The left hand of a toy robot is a rigid claw in clear red. It grips nothing, but children will pull and chew at it. The forearm's two shells, front and rear, close round its root and hold it.

Distances are from the centre of the opening in the wrist's end face:

- The opening is 6.1 mm wide and 4.1 mm front to rear, through a wall of 1.7 mm. The forearm is hollow for 4 mm behind that wall, up to a screw tube.
- From 5.5 mm outward, the forearm's end slopes down at 48°, to nearly 6 mm below the wrist. Stay clear of it.
- The hand doesn't turn in the wrist.
- It withstands a 90 N pull along the arm.
- The torso's side passes 14 mm inward; stay within 13 mm.
- Reach at most 28 mm below the wrist.
- It shows a thumb and fingers, with no sharp points. The front is the side people see.
- Number needed: 200,000 a year.

Clear red and a hard pull together point to polycarbonate, coloured in the mass and moulded in one piece.

The root is a flat T. Its neck, 6 × 4 mm, fills the opening and can't turn. Its head, 10 mm wide and 2 mm high, sits 0.15 mm behind the wall and catches 2 mm on each side. At 90 N the neck carries 90/24 = 3.8 MPa. The weakest place is just below: the palm's top wall, about 1.4 mm thick over the pocket behind it. The pull test has to prove that wall.

Solid, the palm would be almost 16 mm thick and would sink and show voids. Pockets from behind hollow palm, fingers and thumb, with 0.6 mm radii in their corners, and leave the front whole. The mould parts in the middle plane, and the outlines taper by 2° both ways. Round knuckles blunt the joints and the fingertip, which ends 27 mm below the wrist. Bare, the thumb's end would stand 1.4 mm past its knuckle with corners of 84°, as sharp as the palm's lower outer corner. The edges that meet at both are therefore rounded by 0.5 mm, which leaves the thumb 1.2 mm past its knuckle, and those of the thumb's two bands by 0.3 mm. The palm's two inner corners, otherwise 79° and 96°, are cut to about 130°.

The model, in CadQuery:

```python
"""Left hand, about the centre of the shoulder ball: x runs outward, y to the rear, z up the arm. The opening in the wrist's end face is centred on (1, 0, -38.5)."""

import math
import cadquery as cq

WALL, DRAFT = 1.7, 0.8
WRIST_Z = -38.5
HAND_NECK, HAND_NECK_T, POCKET_R = (-2.0, 4.0), 4.0, 0.6
PALM = ((-6.1, -38.7), (-6.85, -39.5), (-5.8, -45), (-4.9, -45.9), (-1, -45.6), (2.6, -46.6), (5.4, -50.2), (13.2, -50.2), (12.7, -45.7), (6.3, -38.7))
FINGER = ((5, -49), (5.2, -56.2), (0.8, -58.4), (-2.4, -61.2), (-0.6, -64.8), (4, -62.6), (8.8, -59.6), (10.6, -55.8), (12.2, -49))
THUMB = ((-6, -44.5), (-9, -48.6), (-10.4, -52.6), (-5.6, -57.6), (-3.2, -54.8), (-3.8, -50.8), (0, -45))
KNUCKLE, FINGER_TIP, THUMB_ROOT, THUMB_JOINT = (6.8, -57.8), (-1.4, -62.8), (-5.8, -42.2), (-6.6, -53.6)
THUMB_BANDS, PALM_PIPS = (((-7.5, -45.8), (-1.6, -48.2)), ((-9.2, -48.2), (-3.2, -50.6))), ((0.8, -42.4), (8.2, -46.2))
TIPS, TIP_R, BAND_R = (THUMB[3], PALM[7]), 0.5, 0.3  # the thumb's end and the palm's lower outer corner; the radii on them and on the thumb's bands
SLOPE = math.tan(math.radians(DRAFT))


def post(d, at, tip, root, grow=SLOPE):
    """A boss or core pin along y at (x, z), d across at its tip."""
    length = root - tip
    return cq.Workplane(obj=cq.Solid.makeCone(d / 2, d / 2 + grow * length, length, cq.Vector(at[0], tip, at[1]), cq.Vector(0, 1, 0)))


def grown(points, by):
    """A closed outline moved outward."""
    ring = [cq.Vector(*p) for p in points]
    turn = math.copysign(1, sum(a.x * b.y - a.y * b.x for a, b in zip(ring, ring[1:] + ring[:1])))
    out = []
    for a, b, c in zip(ring[-1:] + ring[:-1], ring, ring[1:] + ring[:1]):
        u, v = (b - a).normalized(), (c - b).normalized()
        p = b + cq.Vector(u.y + v.y, -u.x - v.x) * (turn * by / (1 + u.dot(v)))
        out.append((p.x, p.y))
    return out


def prism(points, tip, root, by=0.0, grow=SLOPE):
    """An outline (x, z), moved out by `by`, drawn along y from tip to root with draft."""
    a, b = ([cq.Vector(x, y, z) for x, z in grown(points, by + grow * abs(y - tip))] for y in (tip, root))
    sides = [[a[k - 1], a[k], b[k], b[k - 1]] for k in range(len(a))]
    faces = [cq.Face.makeFromWires(cq.Wire.makePolygon(ring, close=True)) for ring in (*sides, a, b)]
    return cq.Workplane(obj=cq.Solid.makeSolid(cq.Shell.makeShell(faces)))


def turned_y(profile, at):
    """A closed profile (r, y), turned about the line along y through (x, z)."""
    return (
        cq.Workplane("YZ", origin=(at[0], 0, at[1]))
        .polyline([(y, -r) for r, y in profile])
        .close()
        .revolve(360, (0, 0, 0), (1, 0, 0))
    )


def hand_pockets():
    # Palm, fingers and thumb are cored from behind, with a radius in every corner
    pockets = ((((-1.6, -40.2), (-1.6, -44.1), (3.4, -45.2), (6.2, -48.7), (11.4, -48.7), (11.2, -46.3), (5.6, -40.2)), -5.6),
               (((6.6, -51), (6.7, -54.4), (9.2, -54.4), (10.2, -51)), -5.2), (((3.4, -58.7), (1.2, -60), (2.2, -61.8), (4.3, -60.6)), -5.2),
               (((-5.4, -46.9), (-7.6, -49.4), (-7.9, -50.5), (-5.2, -50.2), (-2.9, -46.9)), -2.9))
    pins = ((3.2, KNUCKLE, -6.4), (2.2, FINGER_TIP, -5.8), (3.0, THUMB_ROOT, -7.2), (2.6, THUMB_JOINT, -3.6))
    return [*(prism(points, floor, 12).edges("not >Y").fillet(POCKET_R) for points, floor in pockets),
            *(post(d, at, floor, 12).faces("<Y").edges().fillet(POCKET_R) for d, at, floor in pins)]


def blunted(half, corners, r):
    """Half of a body, from the middle plane out, with the edges rounded that meet at the far end of these corners (x, z)."""
    near = lambda p: any(math.dist((p.x, p.z), at) < 0.5 for at in corners)
    edges = half.edges().filter(lambda e: abs(e.Center().y) > 0.1 and (near(e.startPoint()) or near(e.endPoint())))
    return edges.fillet(r) if edges.size() else half


def make_left_hand():
    hand = cq.Workplane()
    # Palm, three fingers side by side, of which the middle one stands out, and the thumb
    for points, by, half in ((PALM, 0, 7.8), (FINGER, -0.2, 7.0), (FINGER, 0.4, 2.4), (THUMB, 0, 4.5)):
        for s in (1, -1):
            hand = hand.union(blunted(prism(points, 0, s * half, by, -0.035), TIPS, TIP_R))
    for at, d, half in ((KNUCKLE, 6.4, 7.9), (FINGER_TIP, 5.2, 7.4), (THUMB_ROOT, 6.2, 8.8), (THUMB_JOINT, 5.4, 5.2)):
        for s in (1, -1):
            hand = hand.union(turned_y([(0, 0), (d / 2, 0), (d / 2 - 0.2, s * (half - 0.5)), (d / 2 - 0.7, s * half), (0, s * half)], at))
    # Two bands round the thumb, and pips on palm and knuckles
    for (x0, z0), (x1, z1) in THUMB_BANDS:
        band = ((x0, z0), (x1, z1), (x1 - 0.4, z1 - 1), (x0 - 0.4, z0 - 1))
        for s in (1, -1):
            hand = hand.union(blunted(prism(band, 0, s * 4.9, 0, -0.035), band, BAND_R))
    for at, d, face in (*((at, 3.4, 7.8) for at in PALM_PIPS), (KNUCKLE, 2.6, 7.9), (FINGER_TIP, 2.0, 7.4), (THUMB_JOINT, 2.2, 5.2)):
        hand = hand.union(post(d, at, -face - 0.35, 0.2 - face, 0.3))
    # A T-shaped neck is trapped in the wrist
    a, b, top = *HAND_NECK, WRIST_Z + WALL + 0.15
    neck = (
        cq.Workplane("XZ")
        .polyline([(a, WRIST_Z - 1), (b, WRIST_Z - 1), (b, top), (b + 2, top), (b + 2, top + 2), (a - 2, top + 2), (a - 2, top), (a, top)])
        .close()
        .extrude(HAND_NECK_T / 2, both=True)
    )
    hand = hand.union(neck)
    for pocket in hand_pockets():
        hand = hand.cut(pocket)
    return hand


result = make_left_hand()
```
